Please design the inner segment of a motor-driven thumb; 100 are needed a year. It swings 60 degrees and must stop itself just past that.

From the knuckle axis, z runs along the thumb, y to its back:
- 3 mm pin, bushes 4.5 x 2 with 7.5 x 0.75 flanges, in a gap 11.3 wide.
- Fixed wheel on the pin, 10.5 across; with guard and lead it fills 3.5 either side.
- Worm at y 7.5, between a 6.95 guide with a 3.9 boss, seated at z −4.7, and an M8 x 0.5 nut seated at z 4.
- Gearmotor on that axis, 10 across, z 7.5 to 40.5, with an M2 x 3 set screw and a flat lead.
- Outer joint at y 9, z 44.5, sleeve 4.52; the outer segment folds from 10 to about 80 degrees. Its stop face, 4.55 from the joint, rests on this piece at 9 degrees and swings round it in folding.
- Rods pass 5.6 either side.
- Stop: a fixed plate edge at z −3.5, y −5.5 to −7.

The drive stalls with 1.4 N m.

The motor ends only 4 mm short of the outer joint, and that shapes the nose. The palm-side slope, which the folding segment needs, is cut for 114 degrees. Cut for 126, it would run into the motor's corner. The joint uses about 80.

A chin on the palm's side, near y −7 and z 5.7, meets the plate's edge at about 62 degrees. The stalled drive presses there with roughly 1.4 N m / 7 mm = 200 N, which the two lugs beside the wheel's slot share. No separate stop is needed.

The piece is milled from 7075-T6 and anodised. It is 11 mm wide over its flats, which clears the rods by 0.1. Motor seat (10.04 mm), nut thread and worm chamber are stepped on one axis from the open end, with a 6.1 mm way for the lead beside them. The back is 4.2 mm deeper than the round tube and tapers off before the joint. A slot 7.3 mm wide takes the wheel between two lugs.

The part in CadQuery (millimetres):

```python
"""Thumb tube."""

import math
import cadquery as cq

MODULE = 0.5
TEETH = 19
WORM_PITCH_D = 5.5
CENTRES = (MODULE * TEETH + WORM_PITCH_D) / 2
CHAMBER_D, CHAMBER_FLOOR, CHAMBER_END, SLOT_FLOOR = 7, -4.7, -5.5, 4.6
GUIDE_BOSS_D = 4
NUT_D = 8
NUT_PITCH = 0.5
NUT_SEAT = 4
NUT_THREAD = 5.5
MOTOR_D = 10
MOTOR_FRONT = 7.5
SEAT_D, SET_SCREW_Z, SET_SCREW = 10.04, 10.5, 3  # an M2 set screw clamps the gearhead in its seat
BUSH_D = 4.5
BUSH_FLANGE_D = 7.5
BUSH_SEAT = 4.8
TUBE_R, FLANK, DOME_R = 5.8, 5.5, 3  # the rods lie close on a flat at each side
KEEL_Y, KEEL_R, LEAD_WAY_D = 4.3, 3.9, 6.1  # the lead runs beside the motor, in the keel
BARREL_R = 5.5
THUMB_EDGE = 1.2
SLOT_X, SLOT_TOP, SLOT_R = (-3.55, 3.75), 5.6, 1.6  # it holds the guard, the wheel and, beside them, a lane for the lead
LEAD_HOLE, LEAD_HOLE_D, LEAD_HOLE_END, SCREW_NOTCH = (2.3, 2.1), 2.4, 9.5, 3.2  # from the lane into the keel; the set screw starts on a flat
SEAM_Z, SEAM_WIDTH, SEAM_DEPTH = 5.5, 0.4, 0.2  # round the back, where the knuckle's end meets the tube
SHORT = 44.5
MIDDLE_Y = 9
NOSE_R = CENTRES + TUBE_R - MIDDLE_Y
MIDDLE_STOP, STOP_LAND, NOSE_TOP = 9, (1, 3.4), 5.1  # the straight finger leans on this land of the nose
THUMB_HUMP, THUMB_SHUT = 4.2, 114  # the thumb's tube is so much deeper, and folds less to hold the long motor
THUMB_BELLY = ((KEEL_Y - KEEL_R - 0.3, 16, 20), (-7, 5.7, 1.5), (-BARREL_R, 2.9, 1.6))  # its chin stops the shut thumb on the fixed plate's edge
RELIEF_R = 1.6
DEFLECTOR_END = NOSE_R + 0.25
X, Y, Z = cq.Vector(1, 0, 0), cq.Vector(0, 1, 0), cq.Vector(0, 0, 1)
SIDES = (-1, 1)
M2, M2_PITCH = 2, 0.4


def window(y, x, z, radius, depth):
    """A rounded block from x[0] to x[1] and from z[0] to z[1]; it runs from y toward the palm's side."""
    return (
        cq.Workplane("XZ", origin=(0, y, 0))
        .moveTo(sum(x) / 2, sum(z) / 2)
        .rect(x[1] - x[0], z[1] - z[0])
        .extrude(depth)
        .edges("|Y")
        .fillet(radius)
    )


def polar(length, degrees):
    return length * math.cos(math.radians(degrees)), length * math.sin(math.radians(degrees))


def drive_bores(mouth):
    """Motor seat, thread and core for the thrust nut, worm chamber and the hole for the guide's boss, all on one axis."""
    floors = (
        (SEAT_D, MOTOR_FRONT),
        (NUT_D, NUT_THREAD - 1.5 * NUT_PITCH),
        (NUT_D - NUT_PITCH, NUT_SEAT),
        (CHAMBER_D, CHAMBER_FLOOR),
    )
    return [
        *[((0, CENTRES, mouth), -Z, d, mouth - floor) for d, floor in floors],
        ((0, CENTRES, CHAMBER_END), Z, GUIDE_BOSS_D, 1),
    ]


def nose_waste(length, shut):
    """What is cut off the tube's end, about the outer joint: the outer segment's stop face rests on the land, swings round the arc and folds toward the slope."""
    y, z = polar(20, shut + 90)
    c, s = polar(1, MIDDLE_STOP)
    land = [(across * c - DEFLECTOR_END * s, across * s + DEFLECTOR_END * c) for across in STOP_LAND]
    turn = math.degrees(math.atan2(land[0][1], land[0][0]) + math.acos(NOSE_R / math.hypot(*land[0])))
    tangent = polar(NOSE_R, turn)
    return (
        cq.Workplane("YZ", origin=(-10, MIDDLE_Y, length))
        .polyline([
            tangent, *land, (NOSE_R + 0.3, 2.5), (NOSE_R + 0.3, 0), (12, 0), (12, 12),
            (y, 12), (y, z), polar(NOSE_R, shut + 90),
        ])
        .threePointArc(polar(NOSE_R, (shut + 90 + turn) / 2), tangent)
        .close()
        .extrude(20)
        .edges(cq.selectors.NearestToPointSelector((0, MIDDLE_Y + y / 5, length + z / 5)))
        .fillet(RELIEF_R)
    )


def egg(z, big, small):
    """The section of tube and keel."""
    y, x = polar(1, math.degrees(math.acos((big - small) / (CENTRES - KEEL_Y))))
    return (
        cq.Workplane("XY", origin=(0, 0, z))
        .moveTo(big * x, CENTRES - big * y)
        .threePointArc((0, CENTRES + big), (-big * x, CENTRES - big * y))
        .lineTo(-small * x, KEEL_Y - small * y)
        .threePointArc((0, KEEL_Y - small), (small * x, KEEL_Y - small * y))
        .close()
    )


SET_SCREW_Y = CENTRES - MOTOR_D / 2 - SET_SCREW


def tube_bores(length):
    """Each bore's start, direction, diameter and depth."""
    mouth = length + NOSE_TOP
    screw = (0, SET_SCREW_Y, SET_SCREW_Z)
    return [
        ((0, KEEL_Y, mouth), -Z, LEAD_WAY_D, mouth - MOTOR_FRONT),
        *drive_bores(mouth),
        (screw, Y, M2, SET_SCREW),
        (screw, Y, M2 - M2_PITCH, SET_SCREW + 2 * M2_PITCH),
        ((*LEAD_HOLE, SLOT_TOP - 1), Z, LEAD_HOLE_D, LEAD_HOLE_END - SLOT_TOP + 1),
        *[((s * FLANK, 0, 0), X * -s, BUSH_FLANGE_D + 0.1, FLANK - BUSH_SEAT) for s in SIDES],
        ((FLANK, 0, 0), -X, BUSH_D, 2 * FLANK),
        ((FLANK, MIDDLE_Y, length), -X, BUSH_D, 2 * FLANK),
    ]


length = SHORT
hump = THUMB_HUMP
shut = THUMB_SHUT
belly = THUMB_BELLY
edge = THUMB_EDGE

top = length + NOSE_TOP + 1

# barrel, with flanks that run out along the tube
heel = (-BARREL_R, -BARREL_R - 1, BARREL_R - 0.1)
knuckle = (
    cq.Workplane("YZ", origin=(-FLANK, 0, 0))
    .polyline([heel[:2], (CENTRES - 1, -BARREL_R + 1.5), (CENTRES - 1, length - 12), *[c[:2] for c in belly]])
    .close()
    .extrude(2 * FLANK)
)
for y, z, radius in (heel, *belly):
    knuckle = knuckle.edges(cq.selectors.NearestToPointSelector((0, y, z))).fillet(radius)
knuckle = (
    knuckle.edges()
    .filter(lambda e: abs(abs(e.Center().x) - FLANK) < 0.01 and e.Center().y < CENTRES - 1.1)
    .fillet(edge)
)

tube = (
    cq.Workplane("XY", origin=(0, 0, CHAMBER_END))
    .center(0, CENTRES + hump / 2)
    .slot2D(2 * TUBE_R + hump, 2 * TUBE_R, 90)
    .extrude(top - CHAMBER_END)
    .faces("<Z")
    .edges()
    .fillet(DOME_R)
    .union(egg(BARREL_R - 2, TUBE_R, KEEL_R).extrude(top - BARREL_R + 2))
    .intersect(cq.Workplane("XY").box(2 * FLANK, 4 * top, 4 * top))
    .union(knuckle)
    .cut(nose_waste(length, shut))
)

slope = (
    cq.Workplane("YZ", origin=(-10, 0, 0))
    .polyline([
        (MIDDLE_Y + NOSE_R + 0.3, length),
        (MIDDLE_Y + NOSE_R + hump + 1, length - hump - 0.7),
        (MIDDLE_Y + NOSE_R + hump + 1, length),
    ])
    .close()
    .extrude(20)
)
tube = (
    tube.cut(slope)
    .cut(window(SLOT_FLOOR, SLOT_X, (-12, SLOT_TOP), SLOT_R, 13))
    .cut(window(SET_SCREW_Y, (-SCREW_NOTCH / 2, SCREW_NOTCH / 2), (SET_SCREW_Z - SCREW_NOTCH / 2, top), SCREW_NOTCH / 2 - 0.05, 8))
)

seam_core = (
    cq.Workplane("XY", origin=(0, CENTRES + hump - TUBE_R, SEAM_Z))
    .slot2D(2 * TUBE_R + 2 * (TUBE_R - SEAM_DEPTH), 2 * (TUBE_R - SEAM_DEPTH), 90)
    .extrude(SEAM_WIDTH)
)
seam = (
    cq.Workplane("XY", origin=(0, CENTRES - 1 + 1.5 * TUBE_R, SEAM_Z))
    .rect(3 * TUBE_R, 3 * TUBE_R)
    .extrude(SEAM_WIDTH)
    .cut(seam_core)
)
tube = tube.cut(seam)

for at, along, d, depth in tube_bores(length):
    tube = tube.cut(cq.Workplane(obj=cq.Solid.makeCylinder(d / 2, depth, cq.Vector(*at), along)))

result = tube
```
